Each inlet of a coolant return manifold ends in a clamp connection, so that a rack's hose can be released without threads. This part is the manifold's half.

- Hose side: ISO 2852 clamp, 50.5 mm across. The gasket's bead needs a groove 3 mm wide and 1.6 mm deep on a 43.5 mm circle. The clamp pulls on a back sloped at 20°.
- Manifold side: a weld elbow in 316L, 33.7 mm outside with 2 mm wall, facing straight down.
- The clamp is opened and closed by hand from below, and the weld must not get in its way.
- Load: 50 N down from the hose; glycol coolant at 10 bar, no yielding at 30 bar.
- 5 to 65 °C, occasional spills.
- 3,000 a year.

The clamp fixes the flange; what remains is how far it stands from the weld. I make the part 17 mm long, with 11 mm of plain 33.7 mm neck above the sloped back, so the clamp closes clear of the weld bead.

The rim is 2.85 mm thick at its edge. The back then rises 3.1 mm over 8.4 mm, which is the 20° slope. Under the bead's groove 2.5 mm of metal is left.

The bore is 29.7 mm throughout, the same as the elbow's, so there is no step to hold air or coolant and the weld joins equal walls.

Stainless 316 matches the elbow. The ferrule is turned from hollow bar, and a 3 mm ball mill circles the groove.

The part in FreeCAD (millimetres):

```python
"""Ferrule, drawn upside down: the weld end is at z = 0, and the clamp face, on top here, points down in use."""

import FreeCAD as App
import Part
from FreeCAD import Vector

PIPE_D = 33.7
PIPE_WALL = 2
PIPE_BORE = PIPE_D - 2 * PIPE_WALL
FERRULE_D, FERRULE_L, FERRULE_RIM, FERRULE_CONE, BEAD_CIRCLE, BEAD_R, BEAD_DEPTH = 50.5, 17, 2.85, 3.1, 43.5, 1.5, 1.6


def section(*points):
    """Half the section of a round piece, from (diameter, z) corners."""
    corners = [Vector(d / 2, 0, z) for d, z in points]
    return Part.Face(Part.makePolygon(corners + corners[:1]))


FERRULE_OUTSIDE = [(PIPE_D, 0), (PIPE_D, FERRULE_L - FERRULE_RIM - FERRULE_CONE), (FERRULE_D, FERRULE_L - FERRULE_RIM), (FERRULE_D, FERRULE_L)]

ferrule = section(*FERRULE_OUTSIDE, (PIPE_BORE, FERRULE_L), (PIPE_BORE, 0)).revolve(Vector(0, 0, 0), Vector(0, 0, 1), 360)
bead = Part.makeTorus(BEAD_CIRCLE / 2, BEAD_R, Vector(0, 0, FERRULE_L + BEAD_R - BEAD_DEPTH))

result = ferrule.cut(bead)
Part.show(result)
```
